This plate carries a wafer robot's lift and its stage stand on a machine deck. Datum: x = 0 on the wafer's path, y = 0 at the arm's shoulder (rear positive), z = 0 on the deck.

- Deck screws: M5 at (-69, -11) and (-69, 4); M4 at (±74, 137.5).
- The lift's foot is drawn down by M4 screws at x = -48 and 66, y = ±7.5. Jack screws press on the plate at the same x, y = ±25, and set the foot's underside about 13 above the deck.
- Two 10 mm guide rods at x = -25 and 43, y = 0, come down to z = 5.
- Two upright side sheets stand 162 apart inside. Their M3 screws are at y = 42, 75 and 108, z = 4.
- Tipping moment from the arm: 17 N·m.
- Room on the deck: y = -45 to 150.
- 300 a year.

The foot is levelled by jack screws that press on this plate, so its top must be flat. I use aluminium tooling plate, whose faces stay as sold, and mill only the outline and holes. The finish is nickel.

The plate is 162 wide, to fill the space between the side sheets, and 180 long, from y = -38 to 142. At 8 mm thick it has room for M4 threads two diameters long. It also leaves 2.5 mm above and below the M3 threads in its edges.

The rods dip 3 mm below the top face, so each has a 14 mm through hole with 2 mm of room all round. The M5 screws pass through slots 12 × 5.5, which forgive errors across the deck; the M4 screws have 4.5 mm holes. The corners are bevelled, 4 mm in front and 2 mm behind, and the top edges are broken. There is also a spare 3 mm hole at the rear.

CAD program (FreeCAD, mm):

```python
"""Base plate."""

import FreeCAD as App
import Part
from FreeCAD import Vector

SIDES = (-1, 1)
PITCH = {2: 0.4, 2.5: 0.45, 3: 0.5, 4: 0.7, 5: 0.8}
CLEAR = {2.5: 2.9, 3: 3.4, 4: 4.5, 5: 5.5}
EDGE = 0.4  # broken edges
PATH_X = -9
BASE_W, BASE_FRONT, BASE_BACK, BASE_T = 162, -38, 142, 8
BASE_CORNERS = (4, 2)  # front, back
BASE_SLOT, BASE_SLOTS = (12, 5.5), [(-69, -11), (-69, 4)]  # for the M5 deck screws
BASE_HOLES = [(s * 74, 137.5) for s in SIDES]
BASE_SPARE, BASE_SPARE_D = (34.5, 136), 3
FOOT_SCREWS = [(sx * 57, sy * 7.5) for sx in SIDES for sy in SIDES]
GUIDE_X = 34
GUIDE_CLEAR = 14
STAND_SCREW_Y = (42, 75, 108)


def bore(points, d, depth):
    return [Part.makeCylinder(d / 2, depth, Vector(x, y, 0)) for x, y in points]


def tap(points, way, m, depth):
    """A blind thread, drilled three pitches deeper."""
    core, deep = m - PITCH[m], depth + 3 * PITCH[m]
    steps = [(0, 0), (m, 0), (m, depth), (core, depth), (core, deep), (0, deep + 0.3 * core), (0, 0)]
    profile = Part.Face(Part.makePolygon([Vector(d / 2, 0, z) for d, z in steps]))
    cutter = profile.revolve(Vector(0, 0, 0), Vector(0, 0, 1), 360)
    turn = App.Rotation(Vector(0, 0, 1), way)
    return [cutter.transformed(App.Placement(point, turn).toMatrix()) for point in points]


def slot(x, y, length, width, depth):
    r = width / 2
    a = length / 2 - r
    outline = Part.Wire([
        Part.makeLine(Vector(x - a, y - r, 0), Vector(x + a, y - r, 0)),
        Part.Arc(Vector(x + a, y - r, 0), Vector(x + a + r, y, 0), Vector(x + a, y + r, 0)).toShape(),
        Part.makeLine(Vector(x + a, y + r, 0), Vector(x - a, y + r, 0)),
        Part.Arc(Vector(x - a, y + r, 0), Vector(x - a - r, y, 0), Vector(x - a, y - r, 0)).toShape(),
    ])
    return Part.Face(outline).extrude(Vector(0, 0, depth))


half = BASE_W / 2
front, back = BASE_CORNERS
corners = [
    (-half + front, BASE_FRONT),
    (half - front, BASE_FRONT),
    (half, BASE_FRONT + front),
    (half, BASE_BACK - back),
    (half - back, BASE_BACK),
    (-half + back, BASE_BACK),
    (-half, BASE_BACK - back),
    (-half, BASE_FRONT + front),
]
outline = Part.makePolygon([Vector(x, y, 0) for x, y in corners + corners[:1]])
plate = Part.Face(outline).extrude(Vector(0, 0, BASE_T))
plate = plate.makeChamfer(EDGE, [e for e in plate.Edges if e.CenterOfMass.z > BASE_T - 0.001])

cutters = [slot(x, y, *BASE_SLOT, BASE_T) for x, y in BASE_SLOTS]
cutters += bore(BASE_HOLES, CLEAR[4], BASE_T)
cutters += bore([BASE_SPARE], BASE_SPARE_D, BASE_T)
cutters += bore([(x - PATH_X, y) for x, y in FOOT_SCREWS], 4, BASE_T)
cutters += bore([(s * GUIDE_X - PATH_X, 0) for s in SIDES], GUIDE_CLEAR, BASE_T)
for s in SIDES:
    cutters += tap([Vector(s * half, y, BASE_T / 2) for y in STAND_SCREW_Y], Vector(-s, 0, 0), 3, 9)

result = plate.cut(cutters)
Part.show(result)
```
